This is the beam of a folding drone arm. All distances run from the arm's pivot. The root fitting has a shoulder at 24 mm and a spigot 20 mm long, which will be machined to suit your bore; its 3 mm dowel enters from above at 34 mm. A lock collar with a 25.1 mm bore, 22 mm wide, is centred at 59.5 mm, with another 3 mm dowel from above. The motor pod grips a 25 mm outside diameter. It stops the tube at 332.5 mm, and its 4 mm peg enters from below at 314.5 mm.

The rotor pulls up with 21.5 N at 366.5 mm. Three leads, up to 2.8 mm thick, lie inside in waves that reach 9.8 mm from the axis. The craft must sell at a modest price. 2,400 a year.

Bending at the collar decides the wall: 21.5 N x 307 mm = 6.6 N m. A 1 mm wall, so a 23 mm bore, has a section modulus of 435 mm³ and sees 15 MPa. The collar's dowel hole may triple that locally, to about 45 MPa, which phenolic laminate should bear. The bore leaves 1.7 mm around the leads' waves.

Carbon tube would be about ten times as stiff, but it costs several times as much, and the craft must stay cheap. I accept some 5 mm of bend at full thrust.

The tube is stock, sawn to 308.5 mm. Its three holes are drilled in one jig, each through one wall only. Two of 3.05 mm on top, 10 and 35.5 mm from the root, take the dowels. One of 4.1 mm underneath, at 290.5 mm, takes the pod's peg. Drilling them together keeps the motor upright relative to the lock.

The model, in CadQuery:

```python
"""Folding tube, along +x from its root end at x = 0, which lies 24 mm out from the arm's pivot; +z is up.

ROTOR_R, PIVOT_R, LOCK_R and TUBE_END are counted from the craft's centre, PEG_X from the rotor's axis.
"""

import cadquery as cq

ROTOR_R = 405
PIVOT_R = 38.5
TUBE_D, TUBE_BORE = 25, 23
TUBE_END = 371
DOWEL_D = 3
DOWEL_PLAY = 0.05
PLUG_NECK = 24
PLUG_DOWEL = 34
LOCK_R = 98
PEG_X = -52
PEG_D = 4
PEG_PLAY = 0.1
FOLDING_TUBE_START = PIVOT_R + PLUG_NECK
FOLDING_TUBE_L = TUBE_END - FOLDING_TUBE_START
FOLDING_TUBE_HOLES = [(PLUG_DOWEL - PLUG_NECK, DOWEL_D + DOWEL_PLAY, 1), (LOCK_R - FOLDING_TUBE_START, DOWEL_D + DOWEL_PLAY, 1),
                      (ROTOR_R + PEG_X - FOLDING_TUBE_START, PEG_D + PEG_PLAY, -1)]
d = TUBE_D
bore = TUBE_BORE
length = FOLDING_TUBE_L
wall_holes = FOLDING_TUBE_HOLES

length_of_tube = cq.Workplane("YZ").circle(d / 2).circle(bore / 2).extrude(length)
for x, hole, side in wall_holes:
    length_of_tube = length_of_tube.cut(
        cq.Workplane("XY", origin=(x, 0, side * d / 2)).circle(hole / 2).extrude(d / 4, both=True)
    )

result = length_of_tube
```
